- Holds the relief valve of a vacuum vessel and connects the exhaust line over it.
- Datum: the seat under the valve cap's head; distances run back toward the vessel.
- Valve cap: head 28 mm across, thread M22 × 1.5, shank 9 mm long. Its guide, spring and stem reach 22.3 mm back and are up to 9 mm across. It must seal at the head.
- Inlet tube: 304L, 16 mm outside, 12 mm bore, coaxial, ending 30 mm back.
- Exhaust line: KF40, with a rim 55 × 3 mm, a recess 41.2 × 2.5 mm and a 15° back for the clamp. The recess floor is the datum.
- Conditions: high vacuum behind the valve; wet nitrogen at up to 65 °C and 20 kPa gauge when it opens.
- 300 pieces a year.

Everything here is coaxial, so the part is turned from bar. 304L resists melt water and welds to the tube.

At the back, a 16.1 mm socket takes the tube over 5 mm. A 12 mm bore continues the tube's own. From 25 mm behind the seat the bore widens to 20.4 mm, which leaves 2.7 mm behind the valve's stem and room for gas round its spring. The M22 thread is 12 mm deep, so the 9 mm shank can't bottom before the head seats.

A counterbore of 25.5 × 1.14 mm in the seat takes a 1.5 mm cord and squeezes it 24 percent under the cap's head.

The body is 28 mm outside, 3 mm of wall over the thread. It then flares at 15° into the KF40 rim. The long neck behind the rim leaves the clamp free.

The part in FreeCAD (millimetres):

```python
"""Relief mount. z = 0 is the end of the inlet tube, and z rises toward the exhaust line: the brief's datum, the seat, is at z = 30."""

from math import radians, tan

import FreeCAD as App
import Part
from FreeCAD import Vector

BRAZE = 0.1
EDGE = 0.3  # chamfer of the cut edges that a hand meets
PIPE_SOCKET = 5
KF_RIM = 3
KF_DEPTH = 2.5
KF_SLOPE = tan(radians(15))
ELBOW_D = 16
ELBOW_WALL = 2
VENT_D, VENT_RECESS = 55, 41.2  # KF40: the exhaust line is clamped on over the valve
RELIEF_D = 28
RELIEF_M = 22
MOUNT_L = 30
MOUNT_THREAD = 12
MOUNT_FLOOR = 5
O_RINGS = {"Inlet": (200, 3), "Base": (64, 2.5), "Case": (73, 2.5), "Glass": (36, 3), "Housing": (56, 2.5), "Cover": (71, 2.5),
           "Spigot": (41, 2.5), "Displacer": (38, 3), "Rod": (10.5, 2), "Plug": (17, 2), "Valve": (11.5, 1.5), "Stem": (3, 1.5),
           "Pipe": (9, 1.5), "Mount": (22.5, 1.5), "Poppet": (19, 2), "Mouth": (13, 1.5)}


def rod(d, start, end):
    return Part.makeCylinder(d / 2, end - start, Vector(0, 0, start))


def turned(*outline):
    """Revolves an outline of (diameter, z)."""
    points = [Vector(d / 2, 0, z) for d, z in outline]
    half = Part.Face(Part.makePolygon(points + points[:1]))
    return half.revolve(Vector(0, 0, 0), Vector(0, 0, 1), 360)


def recess(name):
    """Diameter and depth of the counterbore for a small face seal."""
    inside, cord = O_RINGS[name]
    return inside + 2 * cord, 0.76 * cord


face = MOUNT_L + KF_DEPTH
mount = turned((0, -PIPE_SOCKET), (ELBOW_D + 5, -PIPE_SOCKET), (ELBOW_D + 5, 0), (RELIEF_D, 3.5),
               (RELIEF_D, face - KF_RIM - KF_SLOPE * (VENT_D - RELIEF_D) / 2), (VENT_D, face - KF_RIM), (VENT_D, face), (0, face))
mount = mount.cut(rod(VENT_RECESS, MOUNT_L, face))
rim = [e for e in mount.Edges if isinstance(e.Curve, Part.Circle) and abs(e.Curve.Radius - VENT_D / 2) < 1e-4]
mount = mount.makeChamfer(EDGE, rim)
mount = mount.cut(rod(ELBOW_D + BRAZE, -PIPE_SOCKET, 0))
mount = mount.cut(rod(ELBOW_D - 2 * ELBOW_WALL, 0, MOUNT_L))
mount = mount.cut(rod(RELIEF_M - 1.6, MOUNT_FLOOR, MOUNT_L))
mount = mount.cut(rod(RELIEF_M, MOUNT_L - MOUNT_THREAD, MOUNT_L))
seal_d, seal_depth = recess("Mount")
mount = mount.cut(rod(seal_d, MOUNT_L - seal_depth, MOUNT_L))

result = mount.removeSplitter()
Part.show(result)
```
